A drawing pen stands out sideways from a robot's teaching tool on two round posts, 11 mm in diameter and 22 mm apart, each held by an M4 screw that comes through the tool's 6 mm aluminium side plate from inside. Something is needed between posts and plate to spread their load: the nib is 129 mm beyond the posts' feet and is pressed and dragged over paper with up to 3.4 N. The part is in plain sight and handled by students; 1,500 a year.

Even if friction equalled the full 3.4 N, the posts would tilt with only 3.4 × 0.129 = 0.44 N m. The load is small, but two 11 mm feet would put it on two small spots of the side plate. A flat plate of 38 x 42 mm spreads it, and 4 mm of 6061-T6 is ample.

The shape is flat, with two 4.5 mm holes 22 mm apart for the M4 screws, so it is laser-cut and needs no bending, milling or threads. The screws clamp post, foot and side plate in one stack. The holes lie 6 mm off the middle of the 38 mm side.

The corners have R 2 for the hands that touch them. That does nothing for the rims of the two faces, which the laser leaves sharp and burred. So the outer rims are broken by 0.3 mm on both faces with a deburring tool after cutting. The holes are deburred too, so that post, foot and side plate lie flat on each other.

The part in CadQuery (millimetres):

```python
"""Pen foot."""

import cadquery as cq

CLEARANCE = {3: 3.4, 4: 4.5, 5: 5.5}
PEN_X = 122
PEN_POSTS = (11, -11)
PEN_FOOT_X = 116
PEN_FOOT = (38, 42, 4)
PEN_FOOT_EDGE = 0.3  # breaks the outer rims of both faces; the holes are only deburred


def make_pen_foot():
    return (
        cq.Workplane("XY")
        .box(*PEN_FOOT, centered=(True, True, False))
        .edges("|Z")
        .fillet(2)
        .faces("|Z")
        .edges()
        .chamfer(PEN_FOOT_EDGE)
        .faces(">Z")
        .workplane(origin=(0, 0, 0))
        .pushPoints([(PEN_X - PEN_FOOT_X, z) for z in PEN_POSTS])
        .hole(CLEARANCE[4])
    )


result = make_pen_foot()
```
